Three members of a folding chair turn on one 8 mm pivot that crosses them side by side. From the sitter's side outward they are a seat rail of 22 mm tube, a plastic sleeve 50.8 mm long and a stay end 1.6 mm thick; the two steel ones carry 0.08 mm of paint on each face, and all three must stay free to turn after a fitter has tightened the joint fully, with nothing sharp toward the sitter. The worst load bends the pivot with up to 35 N m, greatest in the sleeve, the chair stands outdoors, and 200,000 pivots are needed a year.

Bending decides the steel. An 8 mm shank has a section modulus of 50.3 mm³, so 35 N m gives 700 MPa. Boron steel 23MnB4, hardened to class 10.9, yields at 940; zinc keeps the rust off.

No thread may lie in the bending zone, so the shank is plain from end to end and its inner end is tapped M5. A flanged button screw is tightened hard against that end. The length of 75.5 mm then sets the play by itself: the members and their paint add up to 74.7 mm, which leaves 0.8 mm. The hole for the thread is 14 mm deep and stays inside the 22 mm rail, where the moment has dropped.

The bolt is cold headed, then drilled and tapped. Its domed head, 13 mm across and 3.5 mm high, has a 4 mm hexagon socket to hold it while the screw is tightened.

The model, in CadQuery:

```python
"""Hub bolt."""

import math

import cadquery as cq

TUBE = 22
THIN_WALL = 0.8
LEG_Y, FRAME_Y = 297, 256  # half widths of the legs, and of seat, back and leg rest: 19 is left for a finger where they cross
PLAY = 0.2
BIG_PIN = 8
END_PLAY = 0.5
BOLT_HEAD, BOLT_HIGH, BOLT_DOME, BOLT_KEY, BOLT_SOCKET = 13, 3.5, 2.8, 4, 2.5
TAP_DRILL, TAPPED, DRILLED = 4.2, 11.5, 14  # in each bolt's end
SCREW = 5
SPACER = 10
STAY_Y = TUBE / 2 + SPACER + PLAY + THIN_WALL


def make_pivot_bolt(length):
    """Plain from end to end. A screw is tightened on its tapped end, so its length sets the pivot's play."""
    head = cq.Workplane("XY").circle(BOLT_HEAD / 2).extrude(BOLT_HIGH).faces(">Z").edges().fillet(BOLT_DOME)
    shank = cq.Workplane("XY").circle(BIG_PIN / 2).extrude(-length)
    socket = (
        cq.Workplane("XY", origin=(0, 0, BOLT_HIGH))
        .polygon(6, BOLT_KEY / math.cos(math.pi / 6))
        .extrude(-BOLT_SOCKET)
    )
    tapped_hole = (
        cq.Workplane("XZ", origin=(0, 0, -length))
        .polyline([
            (0, 0),
            (SCREW / 2, 0),
            (SCREW / 2, TAPPED),
            (TAP_DRILL / 2, TAPPED),
            (TAP_DRILL / 2, DRILLED),
            (0, DRILLED + 0.3 * TAP_DRILL),
        ])
        .close()
        .revolve(360, (0, 0, 0), (0, 1, 0))
    )
    return head.union(shank).cut(socket).cut(tapped_hole)


STAY_OUT = LEG_Y + STAY_Y + THIN_WALL + PLAY
BOLT_L = STAY_OUT - (FRAME_Y - TUBE / 2) + END_PLAY

result = make_pivot_bolt(BOLT_L)
```
